The front bearing of a servo motor sits in a bore in the flange and must not move axially; this part holds it there from behind. Datum: the rear face of the bearing's outer ring.
- Outer ring: 35 mm outside. Only the ring may be touched, not its shields.
- Flange: three M3 threads at radius 23 mm, 120° apart. Its hub ends 0.15 mm short of the datum.
- Clamping force about 1 kN, against 90 N of thrust from the shaft.
- End winding: begins 4.7 mm behind the datum between 20 and 30.6 mm radius, and 3 mm behind it outside that; it must stay clear.
- The shaft has a 20 mm collar here. The rotor, 38 mm across, is already on it when the screws are driven from behind.
- Surrounding bore: 66 mm.
- 1,500 a year.

With 4.7 mm between bearing and winding, the plate has to be thin and the screw heads can't stand on it: a 3 mm cap head on a 2.5 mm plate would touch. The holes are therefore countersunk, which leaves 2.2 mm free.

Steel S355, laser cut, suits a flat outline at this volume; zinc plating protects it. A 30 mm hole lets the plate bear on the outer 2.5 mm of the ring and clears the collar by 5 mm. The body is 42 mm across, with a 6 mm radius ear round each screw and 4 mm blends at the roots.

Each screw carries 333 N, 5.5 mm outside the ring's edge. On a strip as wide as an ear that is 333 × 5.5 / (12 × 2.5² / 6) = 147 MPa, well within S355.

The heads reach in to 19.6 mm radius and so pass the 19 mm rotor, and the screws can be driven with the rotor in place.

The part in build123d (millimetres):

```python
"""Clamp plate. It holds the front bearing's outer ring against its shoulder with about 1 kN; z = 0 lies on the ring."""

import math
from build123d import *

CLEARANCE = {2.5: 2.9, 3: 3.4, 4: 4.5, 5: 5.5}
SUNK_HEAD_D = 6.72  # ISO 10642, M3
CLAMP_T, CLAMP_OD, CLAMP_EAR_R, CLAMP_BLEND, CLAMP_SCREW_R, CLAMP_SCREW_ANGLES = 2.5, 42, 6, 4, 23, (90, 210, 330)
BEARING_RELIEF_D = 30


def polar(r, angle):
    return r * math.cos(math.radians(angle)), r * math.sin(math.radians(angle))


CLAMP_SCREWS = [polar(CLAMP_SCREW_R, angle) for angle in CLAMP_SCREW_ANGLES]


def from_behind(points, z):
    """Places for holes that enter a rear face."""
    return [Location((x, y, z), (180, 0, 0)) for x, y in points]


def clamp_outline(offset=0):
    """A disc with an ear for each screw."""
    with BuildSketch() as outline:
        Circle(CLAMP_OD / 2 + offset)
        with Locations(*CLAMP_SCREWS):
            Circle(CLAMP_EAR_R + offset)
        roots = [corner for corner in outline.vertices() if any(abs(math.dist((corner.X, corner.Y), ear) - CLAMP_EAR_R - offset) < 1e-4 for ear in CLAMP_SCREWS)
                 and abs(math.hypot(corner.X, corner.Y) - CLAMP_OD / 2 - offset) < 1e-4]
        fillet(roots, CLAMP_BLEND - offset)
    return outline.sketch


with BuildPart() as plate:
    extrude(clamp_outline(), -CLAMP_T)
    Hole(BEARING_RELIEF_D / 2)
    with Locations(*from_behind(CLAMP_SCREWS, -CLAMP_T)):
        CounterSinkHole(CLEARANCE[3] / 2, SUNK_HEAD_D / 2, CLAMP_T, 90)

result = plate.part
```
